Inside a robot's wrist, an upright shaft takes the drive from a mitre gear down to a spur wheel. Distances run downward from the point where the mitre gears' axes cross. The mitre gear has an 8 mm bore from 9.5 to 21 and a 2.5 mm cross pin at 17.3. A 10 x 30 x 9 ball bearing follows from 21 to 30, and a 6 x 13 x 5 one sits from 126 to 131. The spur wheel has 43 teeth of module 1, is 8 mm wide from 117 to 125, and its axis is 40 mm away. Between 31 and 114 the shaft runs in a 31.5 mm bore. It turns at up to 4,000 rpm with 1 N m at most, in grease. Make 300 a year.

A centre distance of 40 mm at module 1 means 80 teeth together, so the shaft's gear has 37 and is 39 mm across. At 1 N m its teeth carry 1 / 0.0185 = 54 N. I cut the gear in one piece with the shaft, which saves a joint and keeps it true to the bearings.

The piece is turned from C45 on the centre and hobbed. Only the teeth are induction-hardened, since they alone rub.

Between gear and upper bearing the shaft is 15 mm thick, which keeps 87 mm of length stiff and leaves over 8 mm of room all round. It ends in a shoulder against the 10 mm bearing. Below the gear, a step of 7.8 mm, 1 mm long, holds the small bearing's inner ring clear of the teeth. Both journals are 0.006 mm over size, for a light press fit.

The top is 7.98 mm for the mitre gear. A reamed 2.5 mm hole takes the cross pin; each of its two shear faces carries 1 / 0.008 = 125 N.

CAD program (CadQuery, mm):

```python
"""Pinion shaft of the robot's sixth axis (J6). z = 0 is where the mitre gears' axes cross, and z points up, so distances downward are negative here."""

import math
import cadquery as cq

LEAD_IN = 0.5
SNUG = 0.006


def polar(r, angle):
    return r * math.cos(math.radians(angle)), r * math.sin(math.radians(angle))


def spaced(count, start=0):
    return [start + 360 * k / count for k in range(count)]


BACKLASH = 0.04  # in modules, off each wheel's teeth
SPUR_MODULE = 1
PINION_TEETH = 37
SPUR_W = 8
SPUR_FLOOR = -126
MITRE_BACK = 21
MITRE_BORE = 8
MITRE_PIN = 17.3
TOP_BEARING = (10, 30, 9)
TOE_BEARING = (6, 13, 5)


def gear_outline(plane, module, teeth, backlash):
    """Involute teeth at 20 degrees, 2.25 modules deep, one of them on +x."""
    pitch, involute = module * teeth / 2, lambda a: math.tan(a) - a
    base, root, tip = pitch * math.cos(math.radians(20)), pitch - 1.25 * module, pitch + module
    half = lambda r: math.degrees((math.pi * module - 2 * backlash) / (4 * pitch) + involute(math.radians(20)) - involute(math.acos(min(base / r, 1))))
    low = max(base, root)
    radii = [low + (tip - low) * k / 4 for k in range(5)]
    outline = plane.moveTo(*polar(root, -half(low)))
    for a in spaced(teeth):
        rise, fall = ([polar(r, a + s * half(r)) for r in radii[::-s]] for s in (-1, 1))
        foot, next_foot = polar(root, a + half(low)), polar(root, a + 360 / teeth - half(low))
        if low > root:
            outline = outline.lineTo(*rise[0])
        outline = (
            outline.spline(rise[1:], includeCurrent=True)
            .threePointArc(polar(tip, a), fall[0])
            .spline(fall[1:], includeCurrent=True)
        )
        if low > root:
            outline = outline.lineTo(*foot)
        outline = outline.threePointArc(polar(root, a + 180 / teeth), next_foot)
    return outline.close()


TOP_JOURNAL, TOE_JOURNAL = (size[0] + SNUG for size in (TOP_BEARING, TOE_BEARING))
MITRE_TOE = 9.5
PIN_D = 2.5
SPUR_Z0, TOE_Z, TOP_BEARING_Z = SPUR_FLOOR + 1, SPUR_FLOOR - TOE_BEARING[2], -MITRE_BACK - TOP_BEARING[2]
SPUR_D = SPUR_MODULE * (PINION_TEETH + 2)
MITRE_SEAT = MITRE_BORE - 0.02

# Half section (r, z), with the lead-in chamfers drawn in
PINION_SHAFT_SECTION = [
    (0, TOE_Z),
    (TOE_JOURNAL / 2 - LEAD_IN, TOE_Z),
    (TOE_JOURNAL / 2, TOE_Z + LEAD_IN),
    (TOE_JOURNAL / 2, SPUR_FLOOR),
    (7.8 / 2, SPUR_FLOOR),
    (7.8 / 2, SPUR_Z0),
    (SPUR_D / 2 - LEAD_IN, SPUR_Z0),
    (SPUR_D / 2, SPUR_Z0 + LEAD_IN),
    (SPUR_D / 2, SPUR_Z0 + SPUR_W - LEAD_IN),
    (SPUR_D / 2 - LEAD_IN, SPUR_Z0 + SPUR_W),
    (15 / 2, SPUR_Z0 + SPUR_W),
    (15 / 2, TOP_BEARING_Z - LEAD_IN),
    (15 / 2 - LEAD_IN, TOP_BEARING_Z),
    (TOP_JOURNAL / 2, TOP_BEARING_Z),
    (TOP_JOURNAL / 2, -MITRE_BACK),
    (MITRE_SEAT / 2, -MITRE_BACK),
    (MITRE_SEAT / 2, -MITRE_TOE - LEAD_IN),
    (MITRE_SEAT / 2 - LEAD_IN, -MITRE_TOE),
    (0, -MITRE_TOE),
]

shaft = cq.Workplane("XZ").polyline(PINION_SHAFT_SECTION).close().revolve(360, (0, 0, 0), (0, 1, 0))

# Cuts the gaps into the turned blank
gaps = gear_outline(
    cq.Workplane("XY", origin=(0, 0, SPUR_Z0)).circle(SPUR_MODULE * (PINION_TEETH + 4) / 2),
    SPUR_MODULE,
    PINION_TEETH,
    BACKLASH * SPUR_MODULE,
).extrude(SPUR_W)
shaft = shaft.cut(gaps)

# Reamed cross hole for the mitre gear's pin
shaft_pin = cq.Workplane("XZ", origin=(0, 0, -MITRE_PIN)).circle(PIN_D / 2).extrude(MITRE_BORE, both=True)
shaft = shaft.cut(shaft_pin)

result = shaft
```
